Picked strawberries travel on a turning post, hanging by their stems. Each level of the store needs a carrier for twelve berries.

Datum: the post's axis.
- The post is a stack of tubes, 80 mm outside. Each tube's 74.9 mm pilot passes up through the carrier, which is clamped between the tubes. The gap allowed for it is 2 mm.
- The pilot has one slot, 4.1 mm wide, that must fix the carrier's angle.
- Stems hang 131 mm from the axis in a soft ring screwed on underneath. The ring's outside diameter is 300 mm. A backing plate with the same notches lies under the ring; its 48 M3 standoffs pass up through the ring and take the carrier's screws.
- The robot brings each stem in from outside with a fork 13 mm wide, which needs free passage to the stem.
- Berries are up to 34 mm across and may not touch each other.
- Load: 50 g a berry, and 5 N when one is pushed in.
- Damp; near food.
- Eight a year.

Twelve stems on a 131 mm radius hang 68 mm apart, so 34 mm berries have as much room again between them. Each gets a notch in the rim, 18 mm wide for the 13 mm fork and 30 mm deep. Its floor is at radius 120, so the fork can push the stem fully home. The notches' outer corners are rounded to 3 mm so that they don't snag stems or hands.

The loads are a few newtons, so 2 mm 5052 aluminium is ample and also fills the gap between the tubes. It is laser cut in one pass and left bare; the alloy stands damp and wipes clean.

The bore is 75.2 mm, an easy fit over the pilot. A tab 3.9 mm wide stands into it and lies in the pilot's slot, so the disc goes on at one angle only. Between each two notches are four 3.4 mm holes, 48 in all, for the screws into the backing plate's standoffs. Their middles lie 10 and 17 mm from the nearest notch edge; the backing plate carries the soft ring from there up to the edge.

CAD program (CadQuery, mm):

```python
"""Store disc. The tab in its bore lies in the pilot's slot."""

import math
import cadquery as cq

SIDES = (-1, 1)
SHEET = 2  # the disc's thickness
POST_D = 80
POST_BORE = 70
POST_PILOT = 75
DISC_D = 300
NOTCHES = 12
NOTCH = (18, 30)
LEAF_SCREWS = ((133, 9), (112, 16))  # two pairs between each two notches: radius, and to either side
STACK_DOWEL, STACK_PLAY = (4, 8), 0.1  # a slot in each pilot takes the disc's tab and the next segment's dowel
CLEARANCE = {2: 2.4, 3: 3.4, 4: 4.5, 5: 5.5, 6: 6.6, 8: 9}


def turned(x, y, angle):
    a = math.radians(angle)
    return x * math.cos(a) - y * math.sin(a), x * math.sin(a) + y * math.cos(a)


LEAF_POSTS = [turned(r, s * aside, (k + 0.5) * 360 / NOTCHES) for k in range(NOTCHES) for r, aside in LEAF_SCREWS for s in SIDES]


def notched_disc(bore):
    return (
        cq.Workplane("XY")
        .circle(DISC_D / 2)
        .extrude(SHEET)
        .polarArray(DISC_D / 2, 0, 360, NOTCHES)
        .rect(2 * NOTCH[1], NOTCH[0])
        .cutThruAll()
        .edges("|Z")
        .filter(lambda e: e.Center().Length < DISC_D / 2 - 1)
        .fillet(2)
        .edges("|Z")
        .filter(lambda e: e.Center().Length > DISC_D / 2 - 1)
        .fillet(3)
        .faces(">Z")
        .workplane(origin=(0, 0, 0))
        .pushPoints([(0, 0)])
        .hole(bore)
    )


tab = (
    cq.Workplane("XY")
    .box(POST_D / 2 - (POST_BORE / 2 - 1), STACK_DOWEL[0] - STACK_PLAY, SHEET, centered=(False, True, False))
    .translate((POST_BORE / 2 - 1, 0, 0))
)

result = (
    notched_disc(POST_PILOT + 0.2)
    .pushPoints(LEAF_POSTS)
    .hole(CLEARANCE[3])
    .union(tab)
)
```
